In an air shower's wall box, 250 x 2000, a shelf parts the blowers' suction room from the plenums above. x runs from the outer side, y from the switch end, z from the shelf's underside.

- Two blower outlets from below, 110 in x by 137 in y, centred at x 117, y 661.5 and 1591.5. A rubber brim round each is drawn up against the shelf by M4 screws on 100 x 203.
- Sealant runs below, along skin and end walls.
- Cable conduit: 28 across, x 218, y 1000.
- Middle post: y 955 to 1045, its 1.2 lips 20 deep from x 250, their inner 10 notched for you.
- Skin and end walls are 1.2 thick. Each end wall laps 40 behind the skin, the last 10 of that notched for you. In front it ends at y 115 or 1885 in a lip 20 deep from x 250, notched right through. These notches set your height.
- A 1.0 divider stands on you against the skin at y 998 to 999.
- Two openings, 840 wide, centred at y 535 and 1465. Panel seals press there 25 to 37 above and below z 40; M4 threads are needed 16 above and below it, mid-opening.

Pressure from above reaches 750 Pa. 240 a year.

Brims and sealant both need a flat underside, so everything on this shelf folds upward. It is 1.0 sheet of 304, laser cut, folded, and passivated after welding. The air load is 750 Pa x 0.25 m x 2.0 m = 375 N, spread over the whole shelf.

A landing 80 high stands in each opening, centred on z 40. The seals reach 37 from there, so the lower one ends 3 above the underside and clears the bend's outer radius of 2. Each landing has two 6 mm holes for M4 rivet nuts.

Along the skin run two lips of 20. They leave 5.4 between them at the divider.

The outlet windows match the blowers' 137 x 110. Round them lie eight 5.4 holes for M4 clinch nuts, since the screws come from below and nobody can hold a nut above. Slots 9.3 deep half-lap the shelf with the post's notched lips. The conduit's hole is 28.2.

The part in build123d (millimetres):

```python
"""Fan deck. x and z run as in the brief, but y starts at the middle of the length: add 1000 for the brief's y."""

import math
from itertools import cycle, pairwise
from build123d import *

DEPTH = 2000
BOX = 250
THIN = 1.0
SKIN = 1.2
LIP = 20
FIT = 0.2
CLINCH_HOLE = {4: 5.4, 6: 8.7}
RIVET_NUT_HOLE = {4: 6, 5: 7, 6: 9}
FRAME_D = 70
PLAY, HALF_LAP = 0.5, LIP / 2  # of a shelf in its box, on each side; depth of the notches that set its height
BAY_Y = (DEPTH / 2 - FRAME_D) / 2
OPENING = 840
LANDING = 80
UPRIGHT_R = 3  # inside radius of the long bends of end walls and middle post
SKIN_LAP = 40  # the end walls reach so far behind the skin
LIFT_GAP = 6
CONDUIT_X = 218
CONDUIT_D = 28
SCREW_IN = 13
FAN_X = 62
FAN_Y = -25
SCROLL_W = 110
SCROLL_SIDE = 220
OUTLET_L = 137
SLEEVE_OUT = 24
SLEEVE_BRIM = 42
OUTLET_SCREW_PITCH = (OUTLET_L + SLEEVE_OUT + SLEEVE_BRIM, SCROLL_W - 10)
OUTLET_X = SCROLL_SIDE - OUTLET_L / 2
X, Y, Z = Vector(1, 0, 0), Vector(0, 1, 0), Vector(0, 0, 1)
HANDS = (-1, 1)  # the two signs of a symmetrical pair


def facing(way, x=0, y=0, z=0):
    """A place whose z axis points the given way."""
    return Location(Plane((x, y, z), x_dir=Y if way.X else X, z_dir=way))


def corners(along_x, along_y):
    return [Pos(i * along_x / 2, j * along_y / 2) for i in HANDS for j in HANDS]


def holes(places, d, depth):
    with Locations(*places):
        Hole(d / 2, depth)


def strip(start, heading, steps, t):
    """Section of a bent sheet. One face follows the steps, each a length or (radius, turn); the metal lies to its left."""
    at, way = Vector(*start), X.rotate(Axis.Z, heading)
    with BuildSketch() as section:
        with BuildLine():
            Line(at, at + Z.cross(way) * t)
            for step in steps:
                faces = (at, at + Z.cross(way) * t)
                if isinstance(step, tuple):
                    radius, turn = step
                    centre = at + Z.cross(way) * math.copysign(radius, turn)
                    for point in faces:
                        ThreePointArc(*[centre + (point - centre).rotate(Axis.Z, turn * k / 2) for k in range(3)])
                    at, way = centre + (at - centre).rotate(Axis.Z, turn), way.rotate(Axis.Z, turn)
                else:
                    for point in faces:
                        Line(point, point + way * step)
                    at += way * step
            Line(at, at + Z.cross(way) * t)
        make_face()
    return section.sketch


def folded(points, t, *radii):
    """The same, from the sharp corners of that face and their inside radii, which are one thickness if left out."""
    legs = [Vector(*b) - Vector(*a) for a, b in pairwise(points)]
    steps, used = [], 0
    for (leg, after), radius in zip(pairwise(legs), cycle(radii or [t])):
        turn = math.atan2(leg.cross(after).Z, leg.dot(after))
        r = radius + t * (turn > 0)
        setback = r * abs(math.tan(turn / 2))
        steps += [leg.length - used - setback, (r, math.degrees(turn))]
        used = setback
    return strip(points[0], math.degrees(math.atan2(legs[0].Y, legs[0].X)), [*steps, legs[-1].length - used], t)


OUTLET_SCREWS = corners(*OUTLET_SCREW_PITCH)


def deck(landing, nut_heights, post_slot=LIP, lips_down=False):
    """A shelf of a side box. Two lips lie on the skin, with room for the divider between them, and two landings stand flush between the posts.

    A tab and an edge in each end wall's notches set its height.
    """
    relief, lap = 4 * SKIN, DEPTH / 2 - SKIN_LAP
    lip_y = (lap + SKIN + PLAY) / 2
    lip = [(HALF_LAP, THIN), (SKIN, THIN), (SKIN, THIN - LIP)] if lips_down else [(SKIN, LIP), (SKIN, 0), (HALF_LAP, 0)]
    with BuildPart() as piece:
        with BuildSketch():
            with Locations((BOX - SKIN, 0)):
                RectangleRounded(BOX - 3 * SKIN - 2 * PLAY, DEPTH - 2 * (SKIN + PLAY), UPRIGHT_R, align=(Align.MAX, Align.CENTER))
            with Locations((SKIN + FIT, 0)):
                Rectangle(LIP, 2 * (lap + HALF_LAP - PLAY), align=(Align.MIN, Align.CENTER))
            Rectangle(2 * (SKIN + 2 * THIN + PLAY), 2 * lap, mode=Mode.SUBTRACT)
            with Locations((BOX, -BAY_Y), (BOX, BAY_Y)):
                Rectangle(2 * relief, OPENING + 2 * (SKIN + UPRIGHT_R), mode=Mode.SUBTRACT)
            with Locations(*[(BOX, s * (BAY_Y - (OPENING + SKIN) / 2)) for s in HANDS]):
                Rectangle(2 * (post_slot + PLAY), SKIN + 2 * PLAY, mode=Mode.SUBTRACT)
        extrude(amount=THIN)
        for s in HANDS:
            extrude(Plane.XZ.offset(s * BAY_Y) * folded([(BOX - HALF_LAP, 0), (BOX, 0), (BOX, landing)], THIN), OPENING / 2 - PLAY, both=True)
            extrude(Plane.XZ.offset(s * lip_y) * folded(lip, THIN), lap - THIN - lip_y, both=True)
        holes([facing(X, BOX, s * BAY_Y, z) for s in HANDS for z in nut_heights], RIVET_NUT_HOLE[4], THIN)
    return piece.part


def plenum_deck(lips_down):
    """It is half lapped with the middle post. Its lips point into the plenum, which leaves the other side flat for the deck seal."""
    with BuildPart() as piece:
        add(deck(LANDING, [LANDING / 2 + s * (LIFT_GAP / 2 + SCREW_IN) for s in HANDS], HALF_LAP, lips_down))
        holes([Pos(CONDUIT_X, 0)], CONDUIT_D + FIT, THIN)
    return piece.part


windows = [Pos(FAN_X + SCROLL_W / 2, s * BAY_Y + FAN_Y + OUTLET_X) * Rot(0, 0, 90) for s in HANDS]
with BuildPart() as piece:
    add(plenum_deck(lips_down=False))
    with BuildSketch():
        with Locations(*windows):
            RectangleRounded(OUTLET_L, SCROLL_W, 2)
    extrude(amount=THIN, mode=Mode.SUBTRACT)
    holes([window * screw for window in windows for screw in OUTLET_SCREWS], CLINCH_HOLE[4], THIN)

result = piece.part
```
